The lower housing of a plug-in infrared obstacle sensor for a toy quadcopter is wanted, 200,000 a year, to carry a 19 × 21 mm circuit board and take a 15 N push. In mm above the floor of the collar's recess, on which it stands, with y along the sensor: the collar has a round recess 22.3 across and 1.2 deep, a pad 1.6 across at (0, −6.2) that stands up 1.2, and two 1.7 screws at (−5.6, −6.2) and (5.6, 6.2), which pass on through the board into the cap. The board's underside lies at 7.1 with an 8 × 4 plug hanging down through the middle; the cap meets this part at 12.4 on an outline of 24.2 × 25, with tongues 17.4 wide that drop to 6.7 at front and back, and 3 mm emitters look out to left and right at that joint, through rings 5 across that stand out to 13.5 from the middle; the cap has their upper halves.

The board's corners reach beyond the collar's recess, so the part is a shallow tub on a round neck. Both are moulded in ABS with 1.1 mm walls, parted at the rim so that everything inside draws upward.

- The neck is about 20 mm across and stands in the collar's recess. Its floor has a 9 × 5 mm opening for the plug and a 2.2 mm hole that clears the pad.
- The tub starts at 4.5 mm and rises to the cap's outline at 12.4 mm.
- Two bosses, 4.2 mm across, surround the screws and rise to the board at 7.1 mm. They merge with the neck's wall, and only 0.6 mm is left there outside the screw holes. The screws thus clamp collar, base, board and cap in one stack, and the push runs down the bosses. Two 2 mm posts steady the board's other corners.
- Half of each side aperture lies in this rim, so the emitters drop in with the board.
- Notches at front and back take the cap's tongues. Their sides lean 3° for the mould.

The part in CadQuery (millimetres):

```python
"""Turret base, the sensor's lower housing. It lies as in the whole product: the floor of the collar's recess, the brief's zero, is at z = 48.5."""

import math
import cadquery as cq

WALL = 1.1
DRAFT = 1.0
SLIGHT = 0.6
GATE_PAD_D = 1.6
SHUT = 3
LARGE_CLEAR = 1.9
LARGE_BOSS = 3.8
LED_D = 3.0
NECK_D = 20
NECK_BOTTOM = 48.5
TURRET_L = 25
TURRET_W = 19.6
WING_W = 24.2
TURRET_BOTTOM = 53
EYE_Z = 60.9
EAR_X = 13
EAR_RING = 0.5
EYE_RING_D = 5.4
TURRET_SCREWS = [(-5.6, -6.2), (5.6, 6.2)]
TURRET_BOARD_Z = 55.6
COLLAR_GATE = (0, -6.2)  # the collar is gated on a pad, which stands free in the floor of the neck
PLUG_BODY = (8, 4)


def tan(degrees):
    return math.tan(math.radians(degrees))


def trapezoid(plane, half0, z0, half1, z1, reach):
    """A symmetric upright section, half0 to each side at z0 and half1 at z1, drawn by reach both ways."""
    points = [(-half0, z0), (half0, z0), (half1, z1), (-half1, z1)]
    return cq.Workplane(plane).polyline(points).close().extrude(reach, both=True)


def cone(at, d, z0, z1, draft=DRAFT):
    """A boss or a core pin, d across at z0 and narrowing toward z1."""
    tip = d / 2 - abs(z1 - z0) * tan(draft)
    return (
        cq.Workplane("XZ", origin=(at[0], at[1], 0))
        .polyline([(0, z0), (d / 2, z0), (tip, z1), (0, z1)])
        .close()
        .revolve(360, (0, 0, 0), (0, 1, 0))
    )


def rod_x(y, z, d):
    return cq.Workplane("YZ", origin=(0, y, z)).circle(d / 2).extrude(15, both=True)


def side_eyes():
    """The side apertures, half in the base and half in the cap."""
    return rod_x(0, EYE_Z, LED_D + 0.1)


def panel_notches():
    """The notches in the base for the cap's tongues. Their sides lean, so that they widen toward the rim."""
    half, foot = TURRET_W / 2 - 1.05, TURRET_BOTTOM + 2.15
    top = half - 0.05 + (EYE_Z - foot) * tan(SHUT)
    return trapezoid("XZ", half - 0.05, foot, top, EYE_Z, 15).edges("|Y and <Z").fillet(1.8)


def base_shape(inset):
    bottom, top = TURRET_BOTTOM + inset, EYE_Z + 3
    slope = 0.14 / (top - TURRET_BOTTOM)

    def half(z):
        return WING_W / 2 - 0.1 + (z - TURRET_BOTTOM) * slope - inset * math.hypot(1, slope)

    front = trapezoid("XZ", half(bottom), bottom, half(top), top, 15).edges("|Y and <Z").fillet(3.6 - inset)
    low, rim = TURRET_BOTTOM - 1, TURRET_L / 2 - inset
    return front.intersect(trapezoid("YZ", rim - (EYE_Z - low) * tan(SLIGHT), low, rim, EYE_Z, 15))


def neck(inset):
    return cone((0, 0), NECK_D - 2 * inset, TURRET_BOTTOM + 2, NECK_BOTTOM + inset)


def ear_rings():
    """The lower half of the rings round the side apertures."""
    end = EAR_X + EAR_RING
    block = trapezoid("XZ", end - 5 * tan(DRAFT), EYE_Z - 5, end, EYE_Z, (EYE_RING_D + 1) / 2)
    return block.intersect(rod_x(0, EYE_Z, EYE_RING_D - 0.4))


base = base_shape(0).union(neck(0)).union(ear_rings())
base = base.cut(base_shape(WALL)).cut(neck(WALL)).cut(side_eyes()).cut(panel_notches())

room = neck(0.3).union(base_shape(0.3))
for at in TURRET_SCREWS:
    base = base.union(cone(at, LARGE_BOSS + 0.4, NECK_BOTTOM + 0.5, TURRET_BOARD_Z).intersect(room))
for x, y in TURRET_SCREWS:
    base = base.union(cone((-x, y * 1.45), 2, TURRET_BOTTOM + 0.5, TURRET_BOARD_Z))

plug_way = (
    cq.Workplane("XY", origin=(0, 0, NECK_BOTTOM))
    .rect(PLUG_BODY[0] + 1, PLUG_BODY[1] + 1)
    .extrude(WALL)
    .edges("|Z")
    .fillet(0.5)
)
base = base.cut(plug_way)
for at in TURRET_SCREWS:
    base = base.cut(cone(at, LARGE_CLEAR + 0.1, TURRET_BOARD_Z, NECK_BOTTOM, SLIGHT))
base = base.cut(cone(COLLAR_GATE, GATE_PAD_D + 0.6, NECK_BOTTOM, NECK_BOTTOM + WALL, 0))

result = base
```
